In a robot's wrist, a crossed roller bearing of 80 × 96 × 8 mm sits in an aluminium gear case with its upper face 1 mm below the case floor, and its outer ring has to be held down against a tilting moment of about 70 N m. Six M4 threads, 9 mm deep, lie in that floor on a 106 mm circle, inside a recess 117 mm across. The outer ring's face spans 91 to 96 mm; the inner ring, 85 mm across, turns with an 85 mm hub flange above it. A pinion passes overhead, so nothing, screw heads included, may stand more than 9.5 mm above the bearing. The space is greased and sealed; 200 are needed a year.

The screws must press on the bearing, not on the case. A spigot 1.2 mm long reaches down the 1 mm step and leaves the flange 0.2 mm off the floor, so the clamping force goes through the outer ring first. But the screws stand 5.4 mm outside the spigot's edge and tip the thin flange: at about 400 N a screw its rim, 4.2 mm beyond them, comes to rest on the floor. From there the outer ring gets 4.2 / 9.6 = 44% of what is added, and the case the rest.

The spigot is 95.8 mm across, 0.1 mm clear of the bearing's seat on each side. Its 90 mm hole leaves the outer ring's whole face covered and clears the turning hub by 2.5 mm.

The flange is 115 mm across and 3.8 mm thick. With 4 mm screw heads on top, the stack ends 9 mm above the bearing, inside the limit. The moment lifts the spigot's edge, 95 mm across, with up to 4 × 70 / (6 × 0.095) = 490 N for each screw. As the flange rests on its rim, that asks 490 × 9.6 / 4.2 = 1120 N of the most loaded screw. An M4 tightened to 2 N m clamps with about 2500 N, so the bearing stays held.

It is a plain ring, so I turn it from 6061-T6 tube and drill six 4.5 mm holes. In sealed grease it needs no coating.

The part in build123d (millimetres):

```python
"""Swivel retainer. z points up, and z = 0 lies 104 mm above the bearing's upper face."""

import math
from collections import namedtuple
from build123d import *

Ring = namedtuple("Ring", "d D w")  # bore, outside, width


def sin(degrees):
    return math.sin(math.radians(degrees))


def cos(degrees):
    return math.cos(math.radians(degrees))


def circle_of(count, d, first=0):
    return [(d / 2 * cos(first + 360 * k / count), d / 2 * sin(first + 360 * k / count)) for k in range(count)]


CLEAR = {3: 3.4, 4: 4.5, 5: 5.5, 6: 6.6, 8: 9, 10: 11}
SWIVEL_RING = Ring(80, 96, 8)
SWIVEL_TOP = -104
SWIVEL_RETAINER_D = 115
SWIVEL_RETAINER_TOP = -99
SWIVEL_RETAINER_SCREWS = circle_of(6, 106, 30)
NIP = 0.2  # the gap between the flange and the case floor before the screws are tightened, so that they bear on the outer ring first
HANGING, STANDING = (Align.CENTER, Align.CENTER, Align.MAX), (Align.CENTER, Align.CENTER, Align.MIN)


def above(z):
    return Plane.XY.offset(z)


def polygon(plane, points):
    return Face(Wire.make_polygon([plane.from_local_coords(p) for p in points]))


def stepped(start, outside, inside=(), edge=0.5):
    """Half section of a turned piece from z = start: steps of (diameter, to z), or (from diameter, to diameter, to z) for a taper. Square outer corners get a lead-in."""
    def chain(steps):
        points, z = [], start
        for *ds, end in steps:
            points += [Vector(ds[0] / 2, z), Vector(ds[-1] / 2, end)]
            z = end
        return points

    loop = chain(outside) + chain(inside or [(0, outside[-1][-1])])[::-1]
    loop = [p for p, q in zip(loop, loop[1:] + loop[:1]) if (p - q).length > 1e-6]
    way, points = math.copysign(1, outside[-1][-1] - start), []
    for before, p, after in zip(loop[-1:] + loop, loop, loop[1:] + loop[:1]):
        a, b = p - before, after - p
        size = min(edge, 0.4 * a.length, 0.4 * b.length)
        square = p.X > 0 and size > 0.1 and way * a.normalized().cross(b.normalized()).Z > 0.99
        points += [p - a.normalized() * size, p + b.normalized() * size] if square else [p]
    return polygon(Plane.XZ, points)


def drill(plane, spots, d, depth):
    """Holes under the plane, or under each of several; a negative depth goes up from it."""
    with Locations(*(p.location * Pos(*spot) for p in (plane if isinstance(plane, list) else [plane]) for spot in spots)):
        Cylinder(d / 2, abs(depth), align=HANGING if depth > 0 else STANDING, mode=Mode.SUBTRACT)


CASE_FLOOR = SWIVEL_TOP + 1

with BuildPart() as ring:
    revolve(stepped(SWIVEL_TOP, [(SWIVEL_RING.D - 0.2, CASE_FLOOR + NIP), (SWIVEL_RETAINER_D, SWIVEL_RETAINER_TOP)], [(SWIVEL_RING.D - 6, SWIVEL_RETAINER_TOP)], edge=0.3), Axis.Z)
    drill(above(SWIVEL_RETAINER_TOP), SWIVEL_RETAINER_SCREWS, CLEAR[4], 5)

result = ring.part
```
